- In each pole of a 63 A breaker, this part warms a bimetal and serves as the single turn of a magnetic release. It should give off 5 to 6 W at 63 A; the whole breaker may lose 14 W.
- Datum: the base's floor and the upright plane of the bimetal's back.
- The bimetal is 12 mm wide, with 2.5 mm rivets 11.5 and 18.5 mm above the floor. They also hold a steel yoke behind, on 0.5 mm washers. Its legs are 15.4 mm apart inside and its top is at 46.3 mm.
- On the floor, an M2.5 screw comes from below 7 mm ahead of the plane. An M4 screw 16.5 mm ahead draws down a braid lug, 12 mm long.
- The load terminal is an upright 12 mm copper strap. Its joint face is 9 mm behind the plane, faces away from it and ends 46 mm up.
- A calibration screw moves above 55 mm.
- Yearly need: 60,000.

Resistance decides the material. A section of 12 × 2 mm with about 73 mm in circuit gives 0.46 µΩ m × 73 mm / 24 mm² = 1.4 mΩ in manganin, so 63² × 1.4 mΩ is about 5.5 W. Copper of that size would give about 0.2 W. Manganin's resistance also hardly changes as it warms.

The strip runs along the floor, up behind the bimetal, over the terminal and down its far face. The last leg laps the terminal by 9 mm, enough for a brazed joint of 108 mm². The top passes 3 mm above the terminal's end.

At 12 mm wide it covers the bimetal's full width and leaves 1.7 mm to each leg of the yoke.

A progressive die pierces and bends it, with inner radii of one thickness. The sheet is thinner than an M2.5 screw's diameter, so a drawn collar brings the thread to 2.5 mm. The lug's screw passes a plain 4.5 mm hole. Silver plating protects that screwed joint.

The model, in CadQuery:

```python
"""Heater.

Y runs up from the breaker's rear face, with the base's floor at 9; X runs ahead, with the bimetal's back at -55.
"""

import cadquery as cq

FLOOR = 9
HEATER_SCREW_X = -48
LUG_X = -38.5
LUG_L = 12
LUG_SCREW_D = 4
HEATER_T, HEATER_W, HEATER_X, HEATER_TOP, LAP_X, LAP_Y = 2, 12, -56, 59, -64, (46, 55)
BIMETAL_X = HEATER_X + HEATER_T / 2
RIVET_YS = (20.5, 27.5)
RIVET_HOLE = 2.6
SCREW_D = 2.5

# Corners of the bent strip's section, inside and outside each bend
INNER = [(BIMETAL_X, FLOOR + HEATER_T),
         (HEATER_X - HEATER_T / 2, HEATER_TOP - HEATER_T / 2),
         (LAP_X, HEATER_TOP - HEATER_T / 2)]
OUTER = [(HEATER_X - HEATER_T / 2, FLOOR),
         (BIMETAL_X, HEATER_TOP + HEATER_T / 2),
         (LAP_X - HEATER_T, HEATER_TOP + HEATER_T / 2)]


def to_rear(y):
    """Plan at depth y, (X, Z), facing the rear."""
    return cq.Workplane("XZ", origin=(0, y, 0))


heater = (
    cq.Workplane("XY")
    .polyline([
        (LUG_X + LUG_L / 2, FLOOR), OUTER[0], INNER[1], INNER[2],
        (LAP_X, LAP_Y[0]), (LAP_X - HEATER_T, LAP_Y[0]),
        OUTER[2], OUTER[1], INNER[0], (LUG_X + LUG_L / 2, FLOOR + HEATER_T),
    ])
    .close()
    .extrude(HEATER_W / 2, both=True)
)
for corners, radius in ((INNER, HEATER_T), (OUTER, 2 * HEATER_T)):
    for x, y in corners:
        heater = heater.edges(cq.selectors.NearestToPointSelector((x, y, 0))).fillet(radius)

rivet_holes = (
    cq.Workplane("YZ", origin=(BIMETAL_X, 0, 0))
    .pushPoints([(y, 0) for y in RIVET_YS])
    .circle(RIVET_HOLE / 2)
    .extrude(-HEATER_T)
)
heater = heater.cut(rivet_holes)

# Drawn and tapped collar
screw = to_rear(FLOOR).center(HEATER_SCREW_X, 0)
heater = heater.union(screw.circle((SCREW_D + HEATER_T) / 2).extrude(-SCREW_D))
heater = heater.cut(to_rear(FLOOR).center(HEATER_SCREW_X, 0).circle(SCREW_D / 2).extrude(-SCREW_D))

heater = heater.cut(
    to_rear(FLOOR).center(LUG_X, 0).circle(LUG_SCREW_D / 2 + 0.25).extrude(-HEATER_T)
)

result = heater
```
